A spraying drone lands on two level tubes, and these four pieces are what touches the ground.

- Each covers one end of an 18 mm tube. The free length is 153 mm, between a plastic connector and the tube's end. A ribbed rubber plug closes that end, with a head 27 mm across and 3 mm thick.
- The connector reaches 12 mm below the tube's axis and should stay off the ground.
- The aircraft stands with 25 kg on the four. Hard landings reach 8 g, about 490 N on each.
- It must not creep along the tube or turn on it, and a worn one should come off without tools.
- Stones, stubble, wet soil, pesticide.
- 1,200 a year, as a wearing part.

A wearing part should be something the hirer can push on, so this is a plain length of extruded foam tube, cut to 150 mm. That leaves 3 mm over in the free length, and the sleeve itself needs no tool.

The outside is 28 mm as cut, so I count on the ground lying 14 mm below the axis and the connector having 2 mm of air. Stretched over the tube a new sleeve is nearer 29 mm, but wear soon takes the extra 0.5 mm below. Those 2 mm aren't much: with 61 N on each sleeve at rest, and far more in a landing, the foam must be firm. How far it sinks is to be tested before the grade is fixed.

For grip I make the bore 16.6 mm, 1.4 under the tube, with a wall of 5.7. The stretched foam holds itself without glue, and a wet hand can still twist it off once the end plug is out. The plug's head is wider than the bore, so it must be pulled first: with the sleeve pushed back by the 3 mm to spare, fingernails can get behind the head, but not fingers. Whether its ribs let go by hand is to be tried; if they don't, the tube needs a plug with lower ribs and a tab to pull.

CAD program (CadQuery, mm):

```python
"""Skid sleeve."""

import cadquery as cq

GEAR_D = 18
FOAM_D = 28
FOAM_L = 150
FOAM_GRIP = 1.4

wall = (FOAM_D - GEAR_D + FOAM_GRIP) / 2

result = (
    cq.Workplane("YZ")
    .circle(FOAM_D / 2)
    .circle(FOAM_D / 2 - wall)
    .extrude(FOAM_L)
)
```
